- Keeps a 4 kg battery from knocking to and fro in the torso of a walking robot. One sits at each end of the pack.
- The pack is 138 mm long, 110 mm wide and 166 mm high. It stands between a fixed wall and a screwed door whose inner faces are 152 mm apart.
- The pack's door end has a hand grip cut into it, from 132 to 152 mm above its underside, which must stay free.
- Closing the door has to take up all play, with tolerances of a millimetre or so, and without force from a tool.
- Ten a year, in dry indoor air.

Wall and door leave 152 - 138 = 14 mm, so each end has 7 mm. A hard block cut to 7 mm would rattle or jam with a millimetre of error. A 10 mm foam pad is squeezed by 30% when the door shuts, and it still presses if the gap grows by a millimetre.

Each pad is 80 x 60 mm. One g along the pack is 39 N, or 39 / 4,800 = 8 kPa, which soft foam takes. The 60 mm height, centred on the pack, reaches from 53 to 113 mm above its underside and stays below the hand grip.

Both ends use the same pad, cut from sheet with 4 mm corners. One is glued to the wall and one to the door, so neither falls out when the pack is changed.

CAD program (CadQuery, mm):

```python
"""Battery buffer."""

import cadquery as cq

BUFFER_T = 10

w = 80
h = 60
t = BUFFER_T

foam = cq.Workplane("XY").box(w, h, t, centered=(True, True, False)).edges("|Z").fillet(4)

result = foam
```
